The sloping desk on top of a control console is folded from 1.5 mm sheet and open at its ends; this piece closes the left one and carries a signal lamp. From the desk's lower front corner, its outside rises 48 mm, slopes up to 113 mm at 230 mm back, runs level to 350 mm and drops straight down. The lamp's bracket is held by two M5 screws 90 mm back, 28 and 50 mm up, with nuts inside. Its cable comes in at 130 mm back and 20 mm up, through a grommet for a 7 mm hole. The lamp stands 60 mm out, and somebody may press down on it with 100 N. Forty a year are built.

Its outline follows the inside of the desk, 1.5 mm in from the outer faces, so it drops into the open end and can be welded flush along the edge. That is a flat laser-cut plate with no bends. DC01 matches the desk and takes the same paint.

The lamp decides the thickness. A hand pressing down on it makes 100 x 60 = 6 Nm, and two screws 22 mm apart turn that into a pull of about 270 N at one small nut. Sheet of 1.5 mm, like the desk, could dent there, so the plate is 3 mm.

The screw holes are 5.5 mm. The grommet's hole is 7 mm, placed behind and below the screws, so the cable enters beside the bracket without being pinched.

The part in CadQuery (millimetres):

```python
"""Left cheek, lying on its outer face. From the desk's lower front corner, x runs back and y up."""

import math

import cadquery as cq

BRACKET_T = 3
SHEET = 1.5
CONSOLE_D = 350
DESK_Z, FASCIA_Z, DESK_TOP, DESK_RUN = 890, 938, 1003, 230
BEACON_Y = 90
BEACON_Z = DESK_Z + 3
BEACON_SCREWS = (25, 47)
BEACON_CABLE, GROMMET_D = (BEACON_Y + 40, DESK_Z + 20), 7
CLEAR = {3: 3.4, 4: 4.5, 5: 5.5, 6: 6.6, 8: 9, 10: 11, 12: 13.5, 16: 16.5}

# The cheek fills the inside of the folded sheet
slope = math.atan2(DESK_TOP - FASCIA_Z, DESK_RUN)
top = DESK_TOP - DESK_Z - SHEET
outline = [
    (SHEET, 0),
    (CONSOLE_D - SHEET, 0),
    (CONSOLE_D - SHEET, top),
    (DESK_RUN + SHEET * math.tan(slope / 2), top),
    (SHEET, FASCIA_Z - DESK_Z - SHEET * math.tan(math.pi / 4 - slope / 2)),
]

cheek = (  # thicker, since it carries the beacon
    cq.Workplane("XY")
    .polyline(outline)
    .close()
    .extrude(BRACKET_T)
    .edges("|Z")
    .filter(lambda e: e.Center().y > SHEET)  # the bends, not the lower corners
    .fillet(SHEET)
    .faces(">Z")
    .workplane(origin=(0, 0, 0))
    .pushPoints([(BEACON_Y, BEACON_Z - DESK_Z + z) for z in BEACON_SCREWS])
    .hole(CLEAR[5])
    .faces(">Z")
    .workplane(origin=(0, 0, 0))
    .pushPoints([(BEACON_CABLE[0], BEACON_CABLE[1] - DESK_Z)])
    .hole(GROMMET_D)
)

result = cheek
```
